A robotic neck bends and turns in front of visitors. This part closes one side of the space behind it; four are needed a year, two per robot.

Datum: centre of the neck joint, y to the back, z up, in mm.

- Cover the side from y 40 to the back sheet and from the frame up to at least z 10. The neck should show through, darkly.
- It lies against the inner face of a side plate, whose top edge is at z -135 here. M3 screws pass through it at y 84 and 134, z -142, with 7 mm washers and nuts inside.
- A back sheet, 3 thick, is bonded to its inner face. That sheet's outer face is at y 146, and it runs from z -150 to 14.
- A base plate crosses its plane, with its back edge at y 32 and its top at z -38. Don't touch it.
- Plugs on the leaning head sweep down to z 15. With the neck more than 15° back, the controller must keep the head's pan within 70°, or a lowered face can touch the guard.
- A hand may lean on the top edge with 30 N.
- Indoors.

It has to be stiff, flat and dimly transparent, so I take 3 mm tinted acrylic. Laser cutting gives the whole outline and both holes in one pass, with no tool.

The back and lower edges follow the back sheet, at y 146 and z -150. The top is at z 14, 1 mm under the sweeping plugs. Above the base plate the sheet reaches forward to y 26. Below that it steps back to y 35, which leaves 3 mm behind the plate and 1 mm over it. The step's inner corner has a 2 mm radius, because acrylic cracks from sharp ones.

The holes are 4 mm for M3, so that the bonded guard still finds its screws. Their edges lie 6 mm from the sheet's lower edge.

A 30 N push at the top bends the section through the holes most: 30 × 156 / (103 × 3² / 6) = 30 MPa, without help from the back sheet. Acrylic breaks at about 70. The sheet is flat, so one cut serves both sides.

The top edge is strong enough for a hand, but not safe for one. The plugs pass 1 mm over it, and even a top at z 10 would leave 5 mm, where a finger needs 25. So no guard within this brief is safe to lean on while the neck can move, and the lead engineer has to decide how people are kept off it. I ask for a rail that keeps visitors 1.5 m away, and for a rule that staff touch the edge only with the power off and the neck sunk to rest. Until both are in force, the neck mustn't run with anyone in reach.

The part in FreeCAD (millimetres):

```python
"""Guard side. y and z are from the neck joint, but x is from the middle of the sheet, which sits 49.3 to either side of the joint."""

import math
import FreeCAD as App
import Part
from FreeCAD import Vector

PLATE_TOP = -38
PLATE_BACK = 32
SIDE_STEP = -135
GUARD_T, GUARD_FRONT, GUARD_BACK, GUARD_TOP, GUARD_LOW = 3, 26, 146, 14, -150


def outline(x, *points):
    """Makes a polygon face from (y, z) points at x; a third number rounds that corner."""
    corners = []
    for before, here, after in zip(points[-1:] + points[:-1], points, points[1:] + points[:1]):
        p, r = Vector(x, *here[:2]), here[2] if len(here) > 2 else 0
        a, b = (Vector(x, *before[:2]) - p).normalize(), (Vector(x, *after[:2]) - p).normalize()
        half = math.acos(max(-1, min(1, a.dot(b)))) / 2
        run = r / math.tan(half)
        corners.append((p + a * run, p + (a + b).normalize() * (r / math.sin(half) - r), p + b * run) if r else (p,))
    edges = []
    for this, then in zip(corners, corners[1:] + corners[:1]):
        if len(this) == 3:
            edges.append(Part.Arc(*this).toShape())
        if (then[0] - this[-1]).Length > 1e-6:
            edges.append(Part.LineSegment(this[-1], then[0]).toShape())
    return Part.Face(Part.Wire(edges))


GUARD_YS = (84, 134)
GUARD_Z = SIDE_STEP - 7

sheet = outline(
    -GUARD_T / 2,
    (PLATE_BACK + 3, GUARD_LOW, 2),
    (GUARD_BACK, GUARD_LOW),
    (GUARD_BACK, GUARD_TOP),
    (GUARD_FRONT, GUARD_TOP, 2),
    (GUARD_FRONT, PLATE_TOP + 1, 2),
    (PLATE_BACK + 3, PLATE_TOP + 1, 2),
).extrude(Vector(GUARD_T, 0, 0))
for y in GUARD_YS:
    sheet = sheet.cut(Part.makeCylinder(2, GUARD_T, Vector(-GUARD_T / 2, y, GUARD_Z), Vector(1, 0, 0)))

result = sheet
Part.show(result)
```
